A slide-in thruster is held in a boat by one M4 screw in the transom. We need the piece that joins the thruster to that screw.

The datum is the M4 thread; dimensions run down from it, in the plane of its nut's flange.
- The thruster's carrier ends flush in this plane. It is 50 mm wide, from 10.5 to 34.5 mm down, with two M4 threads 26.5 mm down and 19 mm to each side.
- A 74 mm duct passes aft, centred 65 mm down.
- An electrical plug hangs 15.5 mm down on a shoulder screw, its shoulder 4 mm across and 3.5 long. It must float 0.7 mm each way to find its socket.

Ahead thrust, 135 N at peak, presses the piece against the nut. Astern thrust pulls on the screw. The place is wet, and crews undo the screw on the bank.

All the interfaces lie in one plane, so a flat plate is enough: 5052-H32, laser-cut, tumbled and anodised against the water.

It spans the carrier's 50 mm at the bottom and tapers to a rounded tip round the transom screw. The lower edge is cut to a 38 mm radius, 1 mm clear of the duct. Three 4.5 mm holes take the M4 screws. A 5.5 mm hole lets the plug's 4 mm shoulder float 0.75 mm each way.

At 3 mm thick the plate leaves that shoulder 0.5 mm of end play, so the plug is never clamped. The thrust acts 26.5 mm above the carrier's screws and bends the plate most where the duct's cut-out runs between their holes. About 2.7 N m on a remaining 28 x 3 mm gives 65 MPa, roughly a third of yield.

CAD program (FreeCAD, mm):

```python
"""Lock plate. Screwed to the shoe's end; it backs the plug, and one screw in the transom holds the whole thruster."""

import FreeCAD as App
import Part
from FreeCAD import Vector

SIDES = (-1, 1)  # port, starboard
CLEAR = {2: 2.4, 2.2: 2.6, 3: 3.4, 4: 4.5, 5: 5.5, 6: 6.6, 12: 12.3}
JET_Z = 43
BACKING_T = 3
DUCT_D = 74
SHOE_W = 50
TAB_Z = 108
LOCK_SCREW_Y = 19
LOCK_SCREW_Z = 81.5
CONTACT_Z = 92.5
FLOAT_HOLE = 5.5
LOCK_SPOTS = [(TAB_Z - LOCK_SCREW_Z, side * LOCK_SCREW_Y) for side in SIDES]

drop = TAB_Z - LOCK_SCREW_Z
corners = [(-12, 0), (drop - 11, -SHOE_W / 2), (drop + 5, -SHOE_W / 2), (drop + 5, SHOE_W / 2), (drop - 11, SHOE_W / 2)]
outline = Part.makePolygon([Vector(x, y, 0) for x, y in corners + corners[:1]])
plate = Part.Face(outline).extrude(Vector(0, 0, BACKING_T))

# Round the upright edges, from the tip to the wide end
for x, radius in ((-12, 10), (drop - 11, 6), (drop + 5, 2)):
    edges = [
        e for e in plate.Edges
        if abs(e.CenterOfMass.x - x) < 0.01 and abs(e.CenterOfMass.z - BACKING_T / 2) < 0.01
    ]
    plate = plate.makeFillet(radius, edges)

cutters = [Part.makeCylinder(DUCT_D / 2 + 1, BACKING_T, Vector(TAB_Z - JET_Z, 0, 0))]
for x, y in [(0, 0)] + LOCK_SPOTS:
    cutters.append(Part.makeCylinder(CLEAR[4] / 2, BACKING_T, Vector(x, y, 0)))
cutters.append(Part.makeCylinder(FLOAT_HOLE / 2, BACKING_T, Vector(TAB_Z - CONTACT_Z, 0, 0)))

result = plate.cut(cutters)
Part.show(result)
```
